A copper can with 0.24 litres of liquid nitrogen hangs in vacuum under the lid of its vessel. I need the tube that it hangs from and is filled through. The tube is also a path for heat into the can, and by that path alone one filling should last about eight hours.

Heights are from the can's top face. The can's cover, 2 mm thick, lies just under that face. The vessel's lid, at room temperature, begins 39 mm above it and ends at 48 mm. Both have holes of 18.1 mm. A loose stopper with a 16.8 mm plug goes in from the top.

Inside the tube is nitrogen gas at 1 bar, outside is vacuum. A cold finger and a shield hang off one side of the can and bend the tube with about 1.4 N m. Both ends must be leak tight. Yearly need: 60.

Heat leak decides this tube, so it should have as little metal as the load allows. It is cut from thin drawn 316 tube, 18 mm outside and 17.4 mm inside. Stainless conducts far less than copper and brazes well.

- **Heat:** the wall's section is π x 17.7 x 0.3 = 16.7 mm². With 14 W/m K, 216 K and 39 mm of free length, 1.3 W flows in. The filling takes up 39 kJ as it boils, so it lasts 39,000/1.3 s, or 8 hours. A 1 mm wall would let in three times as much.
- **Bending:** 1400 N mm over a section modulus of 73 mm³ is 19 MPa, low for 316.
- **Pressure:** the gas is inside, so it stretches the wall and cannot buckle it. The hoop stress is only 0.1 x 8.7/0.3 = 3 MPa.
- **Length:** 50 mm, from the cover's underside to the lid's top. Both holes are filled over their full depth, and 0.05 mm all round is left for braze.

The model, in build123d:

```python
"""Can neck. Its lower end is at z = 0, 2 mm below the can's top face.

TRAP_H and CAN_Z are heights from the cold finger's axis, 17 mm below that face.
"""

from functools import cache
from build123d import *

ADD = Mode.ADD
CUT = Mode.SUBTRACT
FLOOR = Location()
TRAP_H = (-63, 59)
TRAP_LID_T = 6
CAN_WALL = 2
CAN_Z, CAN_NECK = (-54, 17), (18, 17.4)  # 0.24 l; the thin neck lets in 1.3 W


def disc(d, low, high, mode=ADD, place=FLOOR):
    with Locations(place * Pos(0, 0, (low + high) / 2)):
        Cylinder(d / 2, high - low, mode=mode)


@cache
def make_ring(outside, bore, length):
    """A plain tube, from z = 0 up."""
    with BuildPart() as ring:
        disc(outside, 0, length)
        if bore:
            disc(bore, 0, length, CUT)
    return ring.part


result = make_ring(*CAN_NECK, TRAP_H[1] + TRAP_LID_T + CAN_WALL - CAN_Z[1])
```
